- Wipes the floor behind a vacuum robot's roller, so that grit thrown back goes up into the air stream.
- It hangs on the front face of a straight plastic rib. The rib reaches from 8.2 down to 4.5 mm above the floor.
- The opening it works in is 142.3 mm long.
- The roller is 40 mm across its bristles, and its axis lies 20 mm above the floor. The bristles pass 2.1 mm ahead of the rib at the rib's root.
- It must give way to rug edges and sills in both driving directions, and not brake the robot on smooth floors.
- Wear part, 50,000 a year plus spares.

The strip must bend both ways and touch neither roller nor floor hard, so it is plain natural rubber, 1 mm thick. That leaves 1.1 mm to the roller's bristles, measured level, and 0.9 mm at the closest, from the strip's upper front edge.

It is 8 mm high and starts level with the rib's root, so its lower edge ends 0.2 mm above a hard floor. It stops grit without dragging. The upper 3.7 mm are bonded to the rib; the lower 4.3 hang free and fold under a sill.

At 140 mm long it leaves about 1 mm at each end of the opening, enough not to jam there when it bends.

A flat strip needs no mould. It is cut from sheet with a steel rule, corners rounded by 0.5 mm, and spares cost next to nothing.

The model, in build123d:

```python
"""Squeegee, drawn lying flat: its upper edge is on y = 0, its lower edge on y = -8, and the face bonded to the rib on z = 0."""

from build123d import *

DRAFT = 1
SQUEEGEE_L = 140
SQUEEGEE_H = 8
SQUEEGEE_T = 1


def shape(points, r=0):
    """A polygon with rounded corners."""
    face = Face(Wire.make_polygon(points))
    face = face if face.normal_at().Z > 0 else Face(Wire.make_polygon(points[::-1]))
    return [face.fillet_2d(r, face.vertices()) if r else face]


def rect(x0, x1, y0, y1, r=0):
    return shape([(x0, y0), (x1, y0), (x1, y1), (x0, y1)], r)


def prism(faces, z0, z1, draft=DRAFT, mode=Mode.ADD):
    """Extrudes outlines from z0 to z1; they narrow by the draft on the way."""
    faces = [f.moved(Pos(0, 0, z0)) for f in faces]
    faces = [f if f.normal_at().Z * (z1 - z0) > 0 else -f for f in faces]
    return extrude(faces, abs(z1 - z0), taper=draft, mode=mode)


with BuildPart() as squeegee:
    prism(rect(-SQUEEGEE_L / 2, SQUEEGEE_L / 2, -SQUEEGEE_H, 0, 0.5), 0, SQUEEGEE_T, 0)

result = squeegee.part
```
